A motor's 4.9 mm power lead leaves through a small cap that must seal it and take any tug on it. The cap sits on a flat seat with 16 mm of room above and a milled recess of 20.2 x 17.8 mm round it. Between them lies a rubber gasket, 1.5 mm thick, that has to be pressed to 1.2 mm. From the seat's centre, with x along the motor, M2 threads lie at (-2, ±6.3). Their pan-head screws bear on nylon sealing washers, 5 mm across and 0.3 mm thick. The lead leaves towards +x and is sealed by a rubber sleeve with a 1 mm wall when pressed. A hexagonal metal ferrule, 6.3 mm across flats and 3 mm long, is crimped on its jacket inside. Three wires turn down at x = -5.8 and an earth wire ends in a lug under a screw at (3.3, 4.4), whose head is 5 mm across and reaches 3.2 mm above the seat. It must stand water jets and 95 °C. Make 50,000 a year.

Nylon with 30% glass stands the heat and moulds all this in one shot. The cap is 19.6 x 17.2 mm and 9.6 mm high, with 1.3 mm walls and 1° of draft.

The lead's doorway is an arch, open below. Lead, rubber and ferrule are therefore laid in place first and the cap comes down over them, with nothing to thread through. The arch is 6.9 mm wide at the lead's axis: 4.9 mm of lead and 1 mm of rubber each side.

A tug is stopped by a fork 1.1 mm thick that hangs from the roof. Its gap is 5 mm, so the jacket passes and the 6.3 mm ferrule does not. Two cheeks beside the ferrule keep it from turning.

A foot round each screw reaches 1.2 mm below the rim and stands on the seat, so the gasket's squeeze doesn't depend on the fitter. The screw heads lie in recesses 2 mm deep, open to the sides. The screw holes lie inside the gasket's sealing line, so the washer under each head has to keep the water out.

The part in FreeCAD (millimetres):

```python
"""Power cap; z = 0 is its rim, which lies on the pressed gasket, 1.2 above the seat."""

import math
import FreeCAD as App
import Part
from FreeCAD import Vector

DRAFT = 0.55  # degrees, on the outside of the fork and the cheeks
MOULDED_PLAY = 0.2
CLEAR = {2: 2.4, 2.5: 2.9, 3: 3.4}
CAP_H, CAP_WALL, CAP_DRAFT, CAP_R, CAP_EDGE_R = 9.6, 1.3, 1, 1.2, 0.6
CAP_RECESS_D, CAP_RECESS_H, CAP_BOSS_D, CAP_COLUMN_D = 5.2, 2, 7, 5
GASKET_FITTED = 1.2
CAP_FOOT_Y = 0.9
OUTLET_H = 4.5
GROMMET_WALL = 1
FORK_X, FORK_T, FORK_W, FORK_Z = -3.1, 1.2, 16, 2.4
FERRULE_L, FERRULE_WALL, FERRULE_GRIP = 3, 0.9, 0.4
FERRULE_X = FORK_X - FORK_T
POWER_CAP = (19.6, 17.2)
POWER_SCREWS = [(-2, 6.3), (-2, -6.3)]
POWER_LEAD_D = 4.9


def slope(degrees):
    return math.tan(math.radians(degrees))


POWER_OUTLET = Vector(POWER_CAP[0] / 2, 0, 0)


def rounded_rectangle(bounds, r, z):
    x0, y0, x1, y1 = bounds
    k = r * (1 - math.sqrt(0.5))

    def line(xa, ya, xb, yb):
        return Part.LineSegment(Vector(xa, ya, z), Vector(xb, yb, z)).toShape()

    def arc(xa, ya, xm, ym, xb, yb):
        return Part.Arc(Vector(xa, ya, z), Vector(xm, ym, z), Vector(xb, yb, z)).toShape()

    return Part.Wire([
        line(x0 + r, y0, x1 - r, y0),
        arc(x1 - r, y0, x1 - k, y0 + k, x1, y0 + r),
        line(x1, y0 + r, x1, y1 - r),
        arc(x1, y1 - r, x1 - k, y1 - k, x1 - r, y1),
        line(x1 - r, y1, x0 + r, y1),
        arc(x0 + r, y1, x0 + k, y1 - k, x0, y1 - r),
        line(x0, y1 - r, x0, y0 + r),
        arc(x0, y0 + r, x0 + k, y0 + k, x0 + r, y0),
    ])


def tapered_block(bounds, r, z, height, taper):
    """A rounded block that narrows upwards, or widens if the taper is negative."""
    inset = height * slope(taper)
    x0, y0, x1, y1 = bounds
    top = (x0 + inset, y0 + inset, x1 - inset, y1 - inset)
    return Part.makeLoft(
        [rounded_rectangle(bounds, r, z), rounded_rectangle(top, r - inset, z + height)], True, True)


def cap_bounds(size, inset=0):
    x, y = size[0] / 2 - inset, size[1] / 2 - inset
    return -x, -y, x, y


def arch(width, x):
    """The outlet's shape, round over the lead and open below, on the plane of the cap's wall."""
    half = width / 2
    foot = half + OUTLET_H * slope(CAP_DRAFT)
    left, right = Vector(x, -half, OUTLET_H), Vector(x, half, OUTLET_H)
    sides = Part.makePolygon([left, Vector(x, -foot, 0), Vector(x, foot, 0), right])
    crown = Part.Arc(right, Vector(x, 0, OUTLET_H + half), left).toShape()
    return Part.Face(Part.Wire(sides.Edges + [crown]))


def ferrule_width(lead_d):
    return lead_d - FERRULE_GRIP + 2 * FERRULE_WALL


def anchorage(lead_d):
    """The fork and the two cheeks that hang from a cap's roof, and the room that they leave for the lead and its ferrule."""
    half = (ferrule_width(lead_d) + MOULDED_PLAY) / 2
    foot, roof = half + OUTLET_H * slope(CAP_DRAFT), CAP_H - CAP_WALL

    def walls_outline(z, grow):
        front = FORK_X - 0.1 + grow
        fork_back = FORK_X - FORK_T - grow
        cheek_back = FORK_X - 0.1 - (FORK_T + FERRULE_L - 0.4) - grow
        fork_y, cheek_y = FORK_W / 2 + grow, half + 1.1 + grow
        points = [
            (front, -fork_y), (front, fork_y), (fork_back, fork_y), (fork_back, cheek_y),
            (cheek_back, cheek_y), (cheek_back, -cheek_y), (fork_back, -cheek_y), (fork_back, -fork_y),
        ]
        return Part.makePolygon([Vector(x, y, z) for x, y in points + points[:1]])

    walls = Part.makeLoft(
        [walls_outline(FORK_Z, 0), walls_outline(CAP_H, (CAP_H - FORK_Z) * slope(DRAFT))], True, True)

    fork = arch(lead_d + 0.1, FORK_X + 0.2).extrude(Vector(-FORK_T - 0.4, 0, 0))
    top = foot - roof * slope(CAP_DRAFT)
    trapezoid = [(-foot, 0), (foot, 0), (top, roof), (-top, roof), (-foot, 0)]
    ferrule = Part.Face(Part.makePolygon([Vector(FERRULE_X, y, z) for y, z in trapezoid]))
    room = fork.fuse(ferrule.extrude(Vector(-FERRULE_L - 0.6, 0, 0)))
    return walls, room


def cap_room(size, screws, outlet, lead_d):
    """The inside of a cap, between its screw columns, with the anchorage and the arch for the grommet."""
    doorway = arch(lead_d + 2 * GROMMET_WALL, outlet.x).extrude(Vector(-CAP_WALL - 0.5, 0, 0))
    walls, way_through = (solid.translated(outlet) for solid in anchorage(lead_d))
    room = tapered_block(cap_bounds(size, CAP_WALL), 0.6, 0, CAP_H - CAP_WALL, CAP_DRAFT)
    for d, z in ((CAP_COLUMN_D, 0), (CAP_BOSS_D, CAP_H - CAP_RECESS_H - CAP_WALL)):
        for x, y in screws:
            room = room.cut(tapered_block(recess_bounds(x, y, d), d / 2 - 0.05, z, CAP_H, -CAP_DRAFT))
    room = room.cut(walls)
    return room.fuse(way_through).fuse(doorway).removeSplitter()


def recess_bounds(x, y, d):
    """The bounds of a screw's column or recess, which opens to the cap's side."""
    if y > 0:
        return x - d / 2, y - d / 2, x + d / 2, y - d / 2 + 12
    return x - d / 2, y + d / 2 - 12, x + d / 2, y + d / 2


def inner_feet():
    """The power cap's feet; the gasket runs outside them and the screws, whose holes go through the housing's wall."""
    half_y = POWER_SCREWS[0][1] + CAP_FOOT_Y - 0.1
    limits = Part.makeBox(
        POWER_CAP[0], 2 * half_y, GASKET_FITTED, Vector(-POWER_CAP[0] / 2, -half_y, -GASKET_FITTED))
    feet = []
    for x, y in POWER_SCREWS:
        base = Vector(x, y, -GASKET_FITTED)
        foot = Part.makeCylinder(CAP_COLUMN_D / 2 - 0.1, GASKET_FITTED, base).common(limits)
        feet.append(foot.cut(Part.makeCylinder(CLEAR[2] / 2 + 0.08, GASKET_FITTED, base)))
    return feet


def outlet_cap(size, screws, outlet, lead_d, feet):
    cap = tapered_block(cap_bounds(size), CAP_R, 0, CAP_H, CAP_DRAFT)
    cap = cap.makeFillet(CAP_EDGE_R, [e for e in cap.Edges if e.BoundBox.ZMin > CAP_H - 0.01])
    cap = cap.cut(cap_room(size, screws, outlet, lead_d))
    for x, y in screws:
        recess = rounded_rectangle(
            recess_bounds(x, y, CAP_RECESS_D), CAP_RECESS_D / 2 - 0.05, CAP_H - CAP_RECESS_H)
        cap = cap.cut(Part.Face(recess).extrude(Vector(0, 0, CAP_RECESS_H)))
    for x, y in screws:
        cap = cap.cut(Part.makeCone(CLEAR[2] / 2 + 0.08, CLEAR[2] / 2, CAP_H - CAP_RECESS_H, Vector(x, y, 0)))
    return cap.multiFuse(feet).removeSplitter()


result = outlet_cap(POWER_CAP, POWER_SCREWS, POWER_OUTLET, POWER_LEAD_D, inner_feet())
Part.show(result)
```
